- In a vacuum chamber, a stack of electrodes at different voltages focuses an ion beam. This part is one of them, and trims the beam to 2 mm.
- Datum: the beam's axis. The electrodes stand square to it at 13 mm pitch.
- Ceramic spacers 12 mm long, 8 mm outside and 4.2 mm inside, separate them. They are centred 12.5 mm from the axis on opposite sides.
- Insulating M4 screws run through the spacers and clamp the stack.
- The opening must lie within 0.2 mm of the axis set by the screws.
- The nearest earthed wall is 19 mm from the axis. The part carries up to 300 V, through a wire welded to its rim.
- It must give off little gas and not disturb the beam magnetically.
- 450 a year are required.

The 13 mm pitch less a 12 mm spacer leaves 1 mm, so the electrode is a flat disc of 1 mm sheet. The clamping force passes straight from spacer to spacer and doesn't bend it.

Stainless 316 gives off little gas, is practically non-magnetic, and takes a welded wire. A laser cuts outline and holes in one setting, which keeps the opening true to the screw holes and needs no tool of its own.

The disc is 34 mm across. The spacers reach 12.5 + 4 = 16.5 mm from the axis, so a 17 mm radius supports their whole end faces. It also leaves 2 mm to the nearest earthed wall.

The central opening is 2 mm, as the beam asks. The two screw holes are 4.3 mm, so the disc can shift 0.15 mm on M4 screws. That is inside the 0.2 mm allowed, and the stack needs no separate dowels.

The part in build123d (millimetres):

```python
"""Aperture plate."""

from build123d import *

Z = Vector(0, 0, 1)
CUT = Mode.SUBTRACT


def at_z(points, z):
    return [(x, y, z) for x, y in points]


APERTURE_SCREWS = [(0, 12.5), (0, -12.5)]
ELECTRODE = 1


def box(x0, x1, y0, y1, radius=0):
    return [(x0, y0, radius), (x1, y0, radius), (x1, y1, radius), (x0, y1, radius)]


def outline(corners):
    """A sketch from corners (x, y) or (x, y, radius)."""
    with BuildSketch(mode=Mode.PRIVATE) as sketch:
        Polygon(*[corner[:2] for corner in corners], align=None)
        for x, y, radius in (corner for corner in corners if any(corner[2:])):
            fillet(sketch.vertices().sort_by_distance((x, y))[0], radius)
    return sketch.sketch


def spin(profile, mode=Mode.ADD):
    """Revolves corners (r, z) about z."""
    revolve(Plane.XZ * outline(profile), Axis.Z, mode=mode)


def boss(points, way, diameter, length, mode=Mode.ADD):
    with Locations(*[Plane(point, z_dir=way) for point in points]):
        Cylinder(diameter / 2, length, align=(Align.CENTER, Align.CENTER, Align.MIN), mode=mode)


def drill(points, way, diameter, depth):
    boss(points, way, diameter, depth, CUT)


with BuildPart() as part:
    spin(box(1, 17, 0, ELECTRODE))
    drill(at_z(APERTURE_SCREWS, 0), Z, 4.3, ELECTRODE)

result = part.part
```
